This housing carries the spindle of a fan that runs at 2,600 rpm. Lengths are from the rear face of the bulkhead that holds it.

- Bulkhead: 15 mm thick, welded into a thin drum, then bored to 100 mm, with six M8 threads on a 132 mm circle.
- Two sealed ball bearings, 35 x 80 x 21 mm; the shaft will be made to suit their places.
- Rotor: about 10 kg, its middle 68 mm behind the face. Its thrust, about 0.5 kN, pulls rearward.
- A 4 mm cap with a 70 mm bore, held by the same screws, covers the rear.
- Room: a coupling ends 137 mm ahead of the face; the rotor's hub starts 22 mm behind it, 70 mm across, and widens to 230 mm at 42 mm.
- The shaft warms up and grows. Damp air.
- 40 a year.

A welded drum can't keep two separate bearing seats in line, so both go into one turned sleeve of S355. Once the rotor is off, it comes out as a unit after six screws.

The sleeve is 130 mm long: 118 ahead of the bulkhead's face and a 12 mm flange behind it. That puts the bearings 109 mm apart, while the rotor hangs 66 mm beyond the rear one. The rear bearing then carries 1.6 times the rotor's weight, which is very little for its size.

Both seats are bored to 80 H7. The rear one is 21 mm deep, so the cap keeps the bearing there and takes the thrust. It doesn't clamp it, since a 21 mm bearing may be up to 0.12 mm narrower; the thrust holds the outer ring against the cap, so this play does no harm. The front one is 1.5 mm deeper, and its bearing can slide as the shaft grows. Between them the bore is 68 mm, which leaves a 6 mm shoulder. The outside is 99.95 mm, a close fit in the bulkhead; the flange is 160 mm across with 9 mm holes.

CAD program (OpenSCAD, mm):

```openscad
// Bearing sleeve. z points to the rear from the middle of its length; the bulkhead's rear face lies at z = 53.

$fn = 192;
eps = 0.01;

CLEAR_8 = 9;  // ISO 273, medium
SLEEVE_FIT = -0.015;
SLEEVE_FLOAT = 1.5;
FAN_BEARING = [35, 80, 21];
IDLER_BORE = 68;
SLEEVE_S = [900, 1030];
SLEEVE_D = 100;
SLEEVE_FLANGE = [160, 12];
SLEEVE_CIRCLE = 132;

// Round holes up from z = 0, evenly spaced on a circle.
module circle_of(count, d, hole, depth) {
    for (k = [0 : count - 1])
        rotate([0, 0, 360 * k / count])
            translate([d / 2, 0, 0])
                cylinder(d = hole, h = depth);
}

// The bore of a housing with a bearing in each end, from +z to -z; deeper: the room that each seat has beyond its bearing's width.
function seats(bearing, length, through, fit, deeper) =
    let (
        r = (bearing[1] - fit) / 2,
        z = length / 2,
        upper = z - bearing[2] - deeper[0],
        lower = z - bearing[2] - deeper[1]
    ) [
        [r + 0.8, z], [r, z - 0.8], [r, upper], [through / 2, upper],
        [through / 2, -lower], [r, -lower], [r, 0.8 - z], [r + 0.8, -z]
    ];

SLEEVE_L = SLEEVE_S[1] - SLEEVE_S[0];

r = SLEEVE_D / 2 - 0.025;
flange = SLEEVE_FLANGE[0] / 2;
z = SLEEVE_L / 2;

difference() {
    rotate_extrude()
        polygon(concat(
            [
                [r - 1, -z], [r, 1 - z], [r, z - SLEEVE_FLANGE[1]],
                [flange, z - SLEEVE_FLANGE[1]], [flange, z - 1], [flange - 1, z]
            ],
            seats(FAN_BEARING, SLEEVE_L, IDLER_BORE, SLEEVE_FIT, [0, SLEEVE_FLOAT])
        ));

    translate([0, 0, z - SLEEVE_FLANGE[1] - eps])
        circle_of(6, SLEEVE_CIRCLE, CLEAR_8, SLEEVE_FLANGE[1] + 2 * eps);
}
```
